The glass code disc of a motor's encoder needs a carrier on the rear end of the shaft. Distances run rearward from the rear bearing's inner ring, z = 0.
- Shaft stub: 4.99 mm across, ends at z 4.5, M2.5 thread 5.5 mm deep in its end. Inner ring: 6 mm bore, 10.2 mm outside.
- The hub passes a 9.5 mm hole in a fixed shield, whose rear face, flat out to 10.9 mm across, is at z 2.5.
- Disc: 21 mm outside, 7 mm bore, 1 mm thick, front face at z 9.55. It is shifted by up to 0.1 mm to centre it, then bonded.
- A fixed glass slit ends at z 9.15. If the hub is ever pushed forward, the disc must not reach it.
- Keep within 5.9 mm radius beside the slit's support, and short of a circuit board at z 11.9.
- 6,000 rpm, reversing. 50,000 a year.

Everything here is round and must run true, so it is turned from free-cutting C360 brass. Bore, nose and disc seat come from one chucking; only the parted end is faced and counterbored afterwards.

The 5.00 mm bore leaves 0.01 mm on the stub. It is 4.9 mm deep, 0.4 mm more than the stub is long, so an axial M2.5 screw clamps the nose against the bearing ring and not against the shaft's end. The screw's head sinks into a 4.8 mm counterbore and stays clear of the board; threadlocker holds it as the shaft reverses.

The body is 8.4 mm across and clears the shield's hole by 0.55 mm. A 10.8 mm collar starts at z = 2.7. It meets the shield after 0.2 mm of forward travel, while the disc still has 0.2 mm left to the slit. A second collar seats the disc, and its 6.8 mm pilot allows the 0.1 mm shift each way.

The part in OpenSCAD (millimetres):

```openscad
// Encoder hub. Its first collar meets the shield before the glass can meet the slit.

$fn = 96;

FLANGE_T = 6.5;
HOUSING_L = 46.8;
SHIELD_T = 2.7;
HOUSING_X = -FLANGE_T - HOUSING_L;  // the housing's rear face
LEAD_IN = 0.3;
M2_5_CLEARANCE = 2.8;
COVER_SPIGOT_L = 3;
REAR_BEARING_X = -57.5;
SHIELD_BACK = -SHIELD_T - COVER_SPIGOT_L;  // the encoder's face, from the shield's front face
ENCODER_PILOT_H = 1;
ENCODER_X = HOUSING_X + SHIELD_BACK;
LED_H = 5.2;
LED_Z = 1.8;
SLIT_T = 0.55;
SLIT_GAP = 0.4;
SLIT_Z = LED_Z + LED_H + 0.1;
DISC_BORE = 7;
DISC_T = 1;
DISC_SHIFT = 0.1;
DISC_AT = SLIT_Z + SLIT_T + SLIT_GAP;
HUB_D = 8.4;
HUB_COLLAR_D = 10.8;
HUB_COLLAR_T = 1;
HUB_STOP_GAP = 0.2;

// from the hub's nose
HUB_BORE = 5;
HUB_BORE_L = 4.9;
HUB_SEAT = 6.3;
HUB_HEAD_D = 4.8;

HUB_NOSE = REAR_BEARING_X - ENCODER_X;  // from the bearing's inner ring back to the encoder's seat on the shield; the shield's rear face lies ENCODER_PILOT_H behind that seat
HUB_COLLAR_AT = HUB_NOSE + ENCODER_PILOT_H + HUB_STOP_GAP;
HUB_DISC_AT = HUB_NOSE + DISC_AT;
HUB_L = HUB_DISC_AT + DISC_T;
HUB_PILOT_R = DISC_BORE / 2 - DISC_SHIFT;

// profiles of [radius, z]
HUB_OUTSIDE = [
    [HUB_D / 2 - 0.2, 0],
    [HUB_D / 2, 0.2],
    [HUB_D / 2, HUB_COLLAR_AT],
    [HUB_COLLAR_D / 2, HUB_COLLAR_AT],
    [HUB_COLLAR_D / 2, HUB_COLLAR_AT + HUB_COLLAR_T],
    [HUB_D / 2, HUB_COLLAR_AT + HUB_COLLAR_T],
    [HUB_D / 2, HUB_DISC_AT - HUB_COLLAR_T],
    [HUB_COLLAR_D / 2, HUB_DISC_AT - HUB_COLLAR_T],
    [HUB_COLLAR_D / 2, HUB_DISC_AT],
    [HUB_PILOT_R, HUB_DISC_AT],
    [HUB_PILOT_R, HUB_L - LEAD_IN],
    [HUB_PILOT_R - LEAD_IN, HUB_L]
];
HUB_INSIDE = [
    [HUB_BORE / 2 + LEAD_IN, 0],
    [HUB_BORE / 2, LEAD_IN],
    [HUB_BORE / 2, HUB_BORE_L],
    [M2_5_CLEARANCE / 2, HUB_BORE_L],
    [M2_5_CLEARANCE / 2, HUB_SEAT],
    [HUB_HEAD_D / 2, HUB_SEAT],
    [HUB_HEAD_D / 2, HUB_L]
];

module hub() {
    rotate_extrude()
        polygon(concat(HUB_OUTSIDE, [for (i = [len(HUB_INSIDE) - 1 : -1 : 0]) HUB_INSIDE[i]]));
}

hub();
```
